Job: hold one spray nozzle beside the landing skid of a crop-spraying drone.

The skid is a flat bar, 24 mm wide. Its top face is z = 0 and its centre line x = 0, with x pointing inboard. Two M4 screws come up through it on the centre line, 14 mm apart along the skid, and take lock nuts on top.

The nozzle's axis is at x = 75 mm and its seat faces up at z = 61.5 mm. An 18 mm shank drops through the seat, which may be up to 3.5 mm thick. A 2.9 mm screw, 20.5 mm from the axis toward the skid, comes up from below and stops the nozzle from turning. The cap beneath sweeps a 33 mm circle when turned by hand, and the operator may push up on it with 30 N.

It lives in spray, mud and wet stubble. 40,000 a year.

The worst load is the operator's hand. 30 N at 88 mm from the upright makes 2.6 N m. A strip 28 mm wide and 3 mm thick has a section modulus of 42 mm³, so it sees 63 MPa at the upright. Across the foot's two 4.5 mm screw holes it sees 79 MPa, still under half of what 5052-H32 yields at. That alloy also bends well and stands the wet.

One strip with two bends does the whole job: a foot on the skid, an upright along its outboard edge, and an arm back over the top to the nozzle. The side between foot and arm stays open, 55 mm high, so a spanner reaches the lock nuts. The cap hangs well clear of skid and upright.

The strip is blanked with its holes pierced flat, then bent on a brake with 4 mm inside radii. The nozzle's hole is 18.3 mm, leaving nearly 5 mm of metal on each side, and the arm runs 15 mm past its centre. Square, the arm's two end corners would stand 20.5 mm from the nozzle's axis, 4 mm outside the cap's circle, right where the operator's fingers turn it, and could cut a hand or a glove. So they are rounded to 5 mm in the blank, which brings them in to 18.5 mm, and all the blank's edges are deburred before it is bent.

The model, in build123d:

```python
"""Nozzle bracket."""

from collections import namedtuple
from functools import cache
from math import radians, tan
from build123d import *

CUT = Mode.SUBTRACT
UP = (0, 0, 1)
PITCH = {3: 0.5, 4: 0.7, 5: 0.8, 6: 1, 10: 1.5}
CLEAR = {3: 3.4, 4: 4.5, 5: 5.5}
Bore = namedtuple("Bore", "place d depth kind", defaults=["drill"])  # kind: drill, tap or ream


def spot(at, out=UP):
    """A place on a face; its z points out of the work."""
    return Plane(at, z_dir=out).location


def slope(angle):
    return tan(radians(angle))


def point(place, x=0, y=0, z=0):
    return (place * Pos(x, y, z)).position


BAR_T = 3
NOZZLE_D = 18
NOZZLE_EAR = 20.5
BRACKET_W = 28
BRACKET_REACH = 88
BRACKET_CORNER = 5  # at the arm's end, where fingers turn the cap; all edges are deburred
BRACKET_SCREWS = [(0, 7), (0, -7)]
BRACKET_ARM = Pos(-13, 0, 60)  # where the centre lines of upright and arm meet
SHEET_T, BEND_R = 2, 4


def outline(points, radius=0):
    """A polygon with rounded corners; a third number in a point is that corner's own radius."""
    flat = [tuple(p[:2]) for p in points]
    area = sum(a[0] * b[1] - a[1] * b[0] for a, b in zip(flat, flat[1:] + flat[:1]))
    with BuildSketch() as sketch:
        Polygon(*(flat if area > 0 else flat[::-1]), align=None)
        for p in points:
            if r := (p[2] if len(p) > 2 else radius):
                fillet(sketch.vertices().sort_by_distance((*p[:2], 0))[0], r)
    return sketch.sketch


@cache
def revolved(*profile):
    """(radius, z) points turned about z."""
    with BuildPart() as feature:
        revolve(Plane.XZ * outline(profile), Axis.Z)
    return feature.part


def strip(path, width, thickness=SHEET_T):
    """Sheet bent along a centre line in the xz plane."""
    with BuildPart() as part:
        with BuildSketch(Plane.XZ):
            with BuildLine() as line:
                FilletPolyline(*path, radius=BEND_R + thickness / 2)
            trace(line.wire(), thickness)
        extrude(amount=width / 2, both=True)
    return part.part


BRACKET_PATH = [(10, BAR_T / 2), (BRACKET_ARM.position.X, BAR_T / 2), *[(p.X, p.Z) for p in (point(BRACKET_ARM), point(BRACKET_ARM, BRACKET_REACH + 15))]]
BRACKET_BORES = [Bore(BRACKET_ARM * Pos(BRACKET_REACH, 0, BAR_T / 2), NOZZLE_D + 0.3, 4), Bore(BRACKET_ARM * Pos(BRACKET_REACH - NOZZLE_EAR, 0, BAR_T / 2), 3.2, 4),
                 *[Bore(spot((x, y, BAR_T)), CLEAR[4], 4) for x, y in BRACKET_SCREWS]]
blank = strip(BRACKET_PATH, BRACKET_W, BAR_T)
bores = BRACKET_BORES

holes = []
for place, d, depth, kind in bores:
    core, deep = ((d - PITCH[d]) / 2, depth + 3 * PITCH[d]) if kind == "tap" else (d / 2, depth)
    step = [(d / 2, -depth), (core, -depth)] if kind == "tap" else []
    holes.append(place * revolved((0, 0.5), (d / 2, 0.5), *step, (core, -deep), (0, -deep - core * slope(31))))
with BuildPart() as part:
    add(blank)
    add(holes, mode=CUT)
    fillet(part.edges().filter_by(Axis.Z).group_by(Axis.X)[-1], BRACKET_CORNER)

result = part.part
```
